Under each rotor of a small quadcopter a cup encloses the gears and is the first thing to touch the floor in a slanted landing, with 15 N upward on its bottom. Measured from the rotor's axis (x toward the tip of the arm) and down from the arm's joint plane, a round spigot of 11.0 mm radius enters by 1.0 mm; the 14.8 mm gear turns between 7.3 and 9.7 mm down with its hub ending at 11.2, the pinion at x −8.55 reaches 10.3 mm from the axis and 10.2 mm down, and the motor above it, 8.5 mm across, ends 5.9 mm down with a small nose to 6.3, in a seat 10.6 mm wide that ends 4.0 mm down. The arm's flat underside lies 4.1 mm down and offers a place for one 1.7 × 6 mm screw at x −17.7. Build 400,000 a year.

One screw, far to one side, has to hold a cup that is hit from below. The spigot centres the rim, and the screw's lug lies flat against the arm's underside. Struck in the middle, the cup would hinge about that lug, so I add a rib on the far side that stands under the spigot. By the levers it takes about 15 × 17.7 / 27.8 = 9.5 N, roughly 5 MPa on its end.

The pinion settles the diameter. It reaches 10.3 mm from the axis, and with 1.0 mm walls and 12.1 mm outside radius at the rim the inside is still 10.95 mm at the pinion's lower end. The bottom lies 14.5 mm down, which leaves 2.3 mm under the gear's hub.

Toward the arm the rim is notched for the motor's seat, and a 9.0 mm pocket closes the space under the motor. The lug is counterbored to sink the screw's head. All of it draws in one direction, so it is a simple ABS moulding.

The model, in FreeCAD:

```python
"""Pod cup."""

import FreeCAD as App
import Part
from FreeCAD import Vector
import math

WALL = 1.0
DRAFT = 1.0  # faces that show
CORE_DRAFT = 0.6  # hidden ribs, bosses and bores
SEAM = 22  # height of the arm's joint plane
CLEAR_D = 1.9
SINK_D = 3.7
TOWER_D = SINK_D + 2 * WALL
LINK = 42
LINK_Z = (17.9, 25.9)
CUP_SCREW_X = 24.3
CUP_R = 12.1
CUP_Z = 7.5
KEY_R = 10.2
CUP_STEP_R, CUP_STEP_Z, LUG_Z = 11.3, 10.6, 15.2
MODULE = 0.3
PINION_TEETH = 9
GEAR_TEETH = 48
CENTRES = MODULE * (PINION_TEETH + GEAR_TEETH) / 2
MOTOR_D = 8.5
MOTOR_Z = 16.1


def polar(r, angle):
    return r * math.cos(math.radians(angle)), r * math.sin(math.radians(angle))


def narrowing(height, draft):
    """How far a drafted face leans in over its height."""
    return abs(height) * math.tan(math.radians(draft))


def outline(*points):
    points = [Vector(*p) for p in points]
    return Part.Face(Part.makePolygon(points + points[:1]))


def edges_at(shape, z):
    """The edges that lie level at height z."""
    return [e for e in shape.Edges if abs(e.CenterOfMass.z - z) < 0.01]


def peg(d, tip, root, x, draft=CORE_DRAFT):
    """A round peg, d across at its tip and wider toward its root."""
    length = abs(root - tip)
    return Part.makeCone(d / 2, d / 2 + narrowing(length, draft), length, Vector(x, 0, tip), Vector(0, 0, root - tip))


def cup_skin(depth=0.0):
    profile = outline(
        (0, 0, CUP_Z + depth),
        (CUP_STEP_R - 0.2 - depth, 0, CUP_Z + depth),
        (CUP_STEP_R - depth, 0, CUP_STEP_Z + depth / 3),
        (CUP_R - 0.15 - depth, 0, CUP_STEP_Z + 0.8 + depth / 3),
        (CUP_R - depth, 0, SEAM),
        (0, 0, SEAM),
    )
    skin = profile.revolve(Vector(0, 0, 0), Vector(0, 0, 1), 360)
    return skin.makeFillet(1.9 - depth, edges_at(skin, CUP_Z + depth))


def motor_seat(top):
    """A drafted round boss whose lower edge is rounded."""
    bottom = MOTOR_Z - 0.4 - WALL
    r = (MOTOR_D + 0.5 + 2 * WALL) / 2
    seat = Part.makeCone(r - narrowing(top - bottom, DRAFT), r, top - bottom, Vector(-CENTRES, 0, bottom))
    return seat.makeFillet(0.8, edges_at(seat, bottom))


def screw_lug(x, top):
    """A drafted lug with a round end, rounded along its lower edge. It runs into the cup."""
    r = TOWER_D / 2 + 0.2
    low_r = r - narrowing(top - LUG_Z, DRAFT)
    end = outline((x, 0, LUG_Z), (x, low_r, LUG_Z), (x, r, top), (x, 0, top))
    end = end.revolve(Vector(x, 0, 0), Vector(0, 0, 1), 180)
    body = outline((x, -low_r, LUG_Z), (x, low_r, LUG_Z), (x, r, top), (x, -r, top))
    body = body.extrude(Vector(-CENTRES - x, 0, 0))
    lug = end.fuse(body).removeSplitter()
    return lug.makeFillet(0.6, [e for e in edges_at(lug, LUG_Z) if e.CenterOfMass.x < -CENTRES - 0.1])


def cup_notch():
    """Where the motor's seat passes the cup's rim."""
    depth = SEAM - LINK_Z[0]
    sector = outline((0, 0, SEAM), (*polar(2 * CUP_R, 150), SEAM), (*polar(2 * CUP_R, 210), SEAM))
    # leaning the sector outward drafts both of its flanks
    lean = narrowing(depth, CORE_DRAFT) / math.sin(math.radians(30))
    return sector.extrude(Vector(-lean, 0, -depth))


def spigot_rib():
    x0, x1, y = KEY_R - WALL, CUP_R + 1, 0.8
    z0, z1 = CUP_Z, SEAM - WALL
    d = narrowing(z1 - z0, CORE_DRAFT)
    flanks = outline((x0, -y, z0), (x0, y, z0), (x0, y - d, z1), (x0, -y + d, z1)).extrude(Vector(x1 - x0, 0, 0))
    ends = outline((x0, -WALL, z0), (x1, -WALL, z0), (x1 - d, -WALL, z1), (x0 + d, -WALL, z1)).extrude(Vector(0, 2 * WALL, 0))
    return flanks.common(ends).common(cup_skin(WALL / 2))


def make_pod_cup():
    """Closes the gear room. Its lug lies under the arm. The rotor's axis is x = y = 0; z runs up, and the arm's joint plane is at z = 22."""
    lug, top = CUP_SCREW_X - LINK, LINK_Z[0]
    part = cup_skin().fuse(motor_seat(top)).removeSplitter()
    part = part.fuse(screw_lug(lug, top)).removeSplitter()
    part = part.cut(cup_skin(WALL))
    part = part.cut(peg(MOTOR_D + 0.5, MOTOR_Z - 0.4, top, -CENTRES))
    part = part.cut(cup_notch())
    part = part.cut(peg(SINK_D, top - WALL, LUG_Z - 1, lug))
    part = part.cut(Part.makeCylinder(CLEAR_D / 2, WALL, Vector(lug, 0, top - WALL)))
    # a rib under the arm's spigot takes a slanted landing on the far side from the lug
    return part.fuse(spigot_rib()).removeSplitter()


result = make_pod_cup()
Part.show(result)
```
